Steps and ladders meet a pool cleaner's front first. A strap there should take the knock and steer it away. Datum: the lower fixing pin; forward and up are positive.

- Upper pin: 202 mm forward, 225 mm up. Both pins lie crosswise between cheeks 6.4 mm apart, and have a waist 4.2 mm thick and 6.3 mm long.
- Between them the strap holds the middle of a springy deflector: a clip 18 mm wide and 14 mm high, from 167.2 to 175.7 mm forward, centred 114 mm up. Its front face has an upright groove, 2.8 mm wide and 3 mm deep.
- Below, soft fins reach 142 mm forward, with their tips 31 mm under the datum.
- Knocks of 20 N from the front or side, all day.
- No gap or edge may catch a ladder, and nothing may mark a liner.
- Sun, chlorinated water.
- 50,000 a year.

The strap must bend and come back thousands of times, yet hold a clip. TPU of 60 Shore D does both, and is moulded in one piece.

It bows about 80 mm out from the line between the pins, over the fins and in front of the clip, so an obstacle meets one smooth curve. The section is a rounded oval, up to 22 mm wide and mostly 5.5 to 7.5 mm thick: thin in the direction of the knock, stiff sideways.

Each end narrows to an eye 6.1 mm wide, which leaves 0.15 mm beside each cheek. The pin's thicker end is pushed through its 4.2 mm hole, which then closes on the waist, so the pin can't wander.

For the clip, two ledges reach back above and below it and hook 0.8 mm behind it. Gussets stiffen them. Between them a rib 2.6 mm thick stands in the groove and holds the deflector sideways.

The mould parts in the plane of the bow.

The model, in CadQuery:

```python
"""Bumper strap.

X goes across, Y forward and Z up, from the floor under the cleaner's middle; the lower pin, the brief's datum, lies at Y 72.3, Z 62.6.
Places given as front and station are measured on the cleaner's body, which leans forward by 45 degrees: station runs up along it, front square to that, forward and down.
"""

import math
import cadquery as cq

LEAN, AXIS_Y, BASE_Z = 45, -14, 47
BODY_AT = cq.Location((0, AXIS_Y, BASE_Z), (LEAN - 90, 0, 0))
SEAT_DRAFT = 0.6
OVAL = 0.87  # fullness of the bumpers' sections; 1 is an ellipse
SOCKET_AT = (2, 185.5)  # front, station
STRAP_EYE_LOW, STRAP_EYE_HIGH = (50, 72), (33.5, 374)  # front, station
CHEEK_GAP = 6.4
STRAP_WAIST_D = 4.2
STRAP_EYE_R = 4.6
STRAP_ROWS = [
    (268.5, 282.5, 13.5, 5.5),
    (262.5, 251, 17, 5.5),
    (258.5, 218, 17.5, 6),
    (255.5, 185, 18, 6.5),
    (248, 152, 20, 7),
    (234, 123, 22, 7.5),
    (212, 98.5, 22, 7.5),
    (183, 79.5, 22, 7.5),
    (153, 68, 21, 7.5),
    (125, 62.5, 18, 7.5),
    (102, 60.5, 11, 8),
    (79, 62, 6, 8.5),
]
LEDGE_W, LEDGE_T, LEDGE_HOOK = 20, 2.2, 0.8
STRAP_SEAM_ROW = 9
KEY_RIB_T, KEY_RIB_DEPTH = 2.6, 3  # the strap's rib stands in a groove of the clip, and holds it sideways
CLIP_Y = (239.5, 248)
CLIP_H = 14


def in_product(front, station):
    """The product's y and z of a point in the body's middle plane."""
    _, y, z = (BODY_AT * cq.Location((0, front, station))).toTuple()[0]
    return y, z


BOW_Y, BOW_Z = in_product(*SOCKET_AT)


def bar(points, sizes, side):
    """An oval bar through points. sizes: its measure along side, and square to that."""
    params = [0.0]
    for p, q in zip(points, points[1:]):
        params.append(params[-1] + (q - p).Length)
    path = cq.Edge.makeSpline(points, parameters=params)
    turns = [math.radians(a) for a in range(180, 540, 30)]
    oval = [[math.copysign(abs(v) ** OVAL, v) / 2 for v in (math.cos(t), math.sin(t))] for t in turns]

    def outline(k):
        a, b = sizes[k]
        plane = cq.Plane(points[k], side, path.tangentAt(params[k], mode="parameter"))
        edge = cq.Edge.makeSpline(
            [plane.toWorldCoords((a * u, b * v)) for u, v in oval],
            periodic=True,
            parameters=list(range(len(oval) + 1)),
        )
        return cq.Wire.assembleEdges([edge])

    return cq.Solid.makeLoft([outline(k) for k in range(len(points))])


def across(*corners, half=40, taper=0):
    """A prism along X, to both sides, from its corners (y, z)."""
    return cq.Workplane("YZ").polyline(corners).close().extrude(half, both=True, taper=taper)


def make_strap():
    (top_y, top_z, *_), (end_y, end_z, *_) = STRAP_ROWS[0], STRAP_ROWS[-1]
    rear, front, band, tongue = CLIP_Y[0] - 0.2, CLIP_Y[1] - KEY_RIB_DEPTH + 0.1, STRAP_ROWS[3][0], CHEEK_GAP / 2 - 0.15

    # they hook over the deflector's clip
    ledges = cq.Workplane()
    for way in (1, -1):
        z = BOW_Z + way * CLIP_H / 2
        face = [(band + 1, 0), (rear, 0), (rear, -LEDGE_HOOK), (rear - 1, -LEDGE_HOOK), (rear - 2.6, 0.8), (rear - 2.6, LEDGE_T), (band + 1, LEDGE_T + 1.4)]
        ledges = ledges.union(across(*((y, z + way * up) for y, up in face[::way]), half=LEDGE_W / 2, taper=SEAT_DRAFT))
    ledges = ledges.intersect(
        cq.Workplane("XY", origin=(0, (rear - 2.4 + band) / 2, BOW_Z))
        .box(LEDGE_W - 0.2, band - rear + 2.4, 40)
        .edges("|Z")
        .fillet(5)
    )

    strap = cq.Workplane(
        obj=bar([cq.Vector(0, y, z) for y, z, _, _ in STRAP_ROWS], [row[2:] for row in STRAP_ROWS], (1, 0, 0))
    ).union(ledges)

    # a fine seam runs round its lower end
    (y0, z0, *_), (y, z, width, thickness), (y1, z1, *_) = STRAP_ROWS[STRAP_SEAM_ROW - 1:STRAP_SEAM_ROW + 2]
    way = cq.Vector(0, y1 - y0, z1 - z0).normalized()
    seam = bar([cq.Vector(0, y, z) + way * step for step in (-0.5, 0.5)], [(width + 0.6, thickness + 0.6)] * 2, (1, 0, 0))
    strap = strap.union(cq.Workplane(obj=seam))

    # gussets above and below, and the rib that keys the clip
    upper, lower = BOW_Z + CLIP_H / 2 + 1, BOW_Z - CLIP_H / 2 - 1
    strap = strap.union(
        across((rear + 5, upper), (front, upper), (front, lower), (rear + 4, lower), (rear + 4, lower - 3), (band - 10, lower - 18), (band - 3, lower), (band, upper), (band + 1, upper + 26), (rear + 5, upper + 3), half=KEY_RIB_T / 2)
    )

    # an eye at each end is pinned between two cheeks
    for eye, root in ((in_product(*STRAP_EYE_HIGH), (top_y - 0.3, top_z - 2)), (in_product(*STRAP_EYE_LOW), (end_y + 2, end_z))):
        dy, dz = root[0] - eye[0], root[1] - eye[1]
        link = (
            cq.Workplane("YZ")
            .center(eye[0] + dy / 2, eye[1] + dz / 2)
            .slot2D(math.hypot(dy, dz) + 6.6, 6.6, math.degrees(math.atan2(dz, dy)))
            .extrude(tongue, both=True)
        )
        ring = cq.Workplane("YZ").center(*eye).circle(STRAP_EYE_R).extrude(tongue, both=True)
        pin = cq.Workplane("YZ").center(*eye).circle(STRAP_WAIST_D / 2).extrude(2 * tongue, both=True)
        strap = strap.union(link.union(ring).cut(pin))
    return strap


result = make_strap()
```
